One shaft carries a pump's impeller and its two-pole motor's rotor, at 2,900 rpm. Positions run from the impeller's middle plane toward the fan.

- Impeller: 20 mm bore, from −6 to 22 mm, with a 6 × 6 × 20 key and an M12 nut, 6 mm washer and lock washer in front.
- Face seal and lip seal: 25 mm bore, between 22 and 85 mm. Second lip seal: 334 to 341 mm.
- Bearings 6206 (30 × 16 mm) at 92 and 315 mm. The front one takes thrust both ways.
- Rotor core: 37 mm bore, 153 to 283 mm, fitted from the pump end. It has only 4.1 mm of steel under its bars, so the shaft must carry flux.
- Fan: 19.9 mm D-bore with its flat 8.5 mm from the axis, 348 to 370 mm.
- Loads: 13 N·m, 700 N thrust toward the inlet, 200 N radial at the impeller.
- Water wets the pump end.
- 5,000 a year.

Water calls for stainless steel, and the thin core calls for a magnetic one. That rules out 304; 420 bar, bought hardened and tempered, meets both.

The diameters rise from each end to a 39 mm shoulder behind the core, so every part slides on from its own side. The core's seat is 37.05 mm for a shrink fit, and the bearing seats are 30.01 mm.

Strength is ample. Beside the 3.5 mm deep keyway a 16.5 mm round remains, at 16 × 13,200/(π × 16.5³) = 15 N/mm². At the front bearing, 200 N × 88 mm bends the 25 mm section to 11 N/mm².

Thrust toward the inlet goes through the 35 mm shoulder at 108 mm; a circlip groove in front of the bearing holds it the other way. A second groove keeps the fan on.

Cones from 22.5 to 25 mm lead the seals on without cutting their lips. The shaft is turned between centres, milled for key and flat, then ground and passivated.

The part in CadQuery (millimetres):

```python
"""Shaft."""

from math import radians, tan
import cadquery as cq

HUB_FROM = -6
HUB_TO = 22
HUB_BORE = 20
KEY_W = 6
KEY_L = 20
KEY_AT = 9
KEY_IN_SHAFT = 3.5
SEAL_D = 25
SEAL_LEAD = (22.5, 2.5)  # small diameter and length of the cone that leads a seal onto its journal, DIN 3760
BEARING_D = 30
BEARING_OD = 62
BEARING_W = 16
FRONT_BEARING_AT = 92
REAR_BEARING_AT = 315
LIP_GAP = 5
SHAFT_CLIP = (28.6, 1.5)
FAN_CLIP = (19, 1.2)
STACK_AT = 153
STACK_L = 130
ROTOR_BORE = 37
FAN_AT = 348
FAN_HUB = 22
FAN_BORE = 20
FAN_FLAT = 8.5
SHAFT_FROM, THREAD_RELIEF, CENTRE_DEPTH = -27, (9.4, 3), 4
SHAFT = [(12, HUB_FROM + 1), (HUB_BORE - 0.02, HUB_TO), (SEAL_D, FRONT_BEARING_AT - LIP_GAP + 1), (BEARING_D + 0.01, FRONT_BEARING_AT + BEARING_W),
         (35, STACK_AT - 1), (ROTOR_BORE + 0.05, STACK_AT + STACK_L), (39, REAR_BEARING_AT), (BEARING_D + 0.01, REAR_BEARING_AT + BEARING_W + 1),
         (SEAL_D, FAN_AT), (FAN_BORE, FAN_AT + FAN_HUB + 5)]  # diameter and end of each step


def turned(corners):
    """A closed half section through corners (radius, z), revolved about Z."""
    return cq.Workplane("XZ").polyline(corners).close().revolve(360, (0, 0, 0), (0, 1, 0))


def steps(start, sizes):
    """The half section of a stepped bore or shaft from (diameter, end) pairs."""
    ends = [start] + [z for _, z in sizes]
    return [(0, start), *[(d / 2, z) for (d, to), since in zip(sizes, ends) for z in (since, to)], (0, ends[-1])]


def make_ring(bore, outside, height, at):
    return cq.Workplane("XY", origin=(0, 0, at)).circle(outside / 2).circle(bore / 2).extrude(height)


# the outer rim of every shoulder and of both ends
ends = [SHAFT_FROM] + [z for _, z in SHAFT]
diameters = [0] + [d for d, _ in SHAFT] + [0]
rims = [(max(below, above) / 2, z) for z, below, above in zip(ends, diameters, diameters[1:])]

shaft = (
    turned(steps(SHAFT_FROM, SHAFT))
    .edges("%CIRCLE")
    .filter(lambda e: any(abs(e.radius() - r) < 1e-3 and abs(e.Center().z - z) < 1e-3 for r, z in rims))
    .chamfer(0.4)
)

for z, way in ((HUB_TO, 1), (FAN_AT, -1)):
    shaft = shaft.cut(turned([(SEAL_LEAD[0] / 2, z), (SEAL_D / 2, z), (SEAL_D / 2, z + way * SEAL_LEAD[1])]))

for d, at, width in ((THREAD_RELIEF[0], SHAFT[0][1] - THREAD_RELIEF[1], THREAD_RELIEF[1]), (FAN_CLIP[0], FAN_AT + FAN_HUB, FAN_CLIP[1] + 0.1),
                     (SHAFT_CLIP[0], FRONT_BEARING_AT - SHAFT_CLIP[1] - 0.1, SHAFT_CLIP[1] + 0.1)):
    shaft = shaft.cut(make_ring(d, BEARING_OD, width, at))

keyway = (
    cq.Workplane("YZ", origin=(HUB_BORE / 2 - KEY_IN_SHAFT, 0, KEY_AT))
    .slot2D(KEY_L, KEY_W, 90)
    .extrude(KEY_W)
)
flat = cq.Workplane("XY", origin=(FAN_FLAT + 5, 0, FAN_AT)).box(10, 30, 40, centered=(True, True, False))
shaft = shaft.cut(keyway).cut(flat)

for z, way in ((SHAFT_FROM, 1), (SHAFT[-1][1], -1)):
    centre = cq.Solid.makeCone(CENTRE_DEPTH * tan(radians(30)), 0, CENTRE_DEPTH, cq.Vector(0, 0, z), cq.Vector(0, 0, way))
    shaft = shaft.cut(cq.Workplane(obj=centre))

result = shaft
```
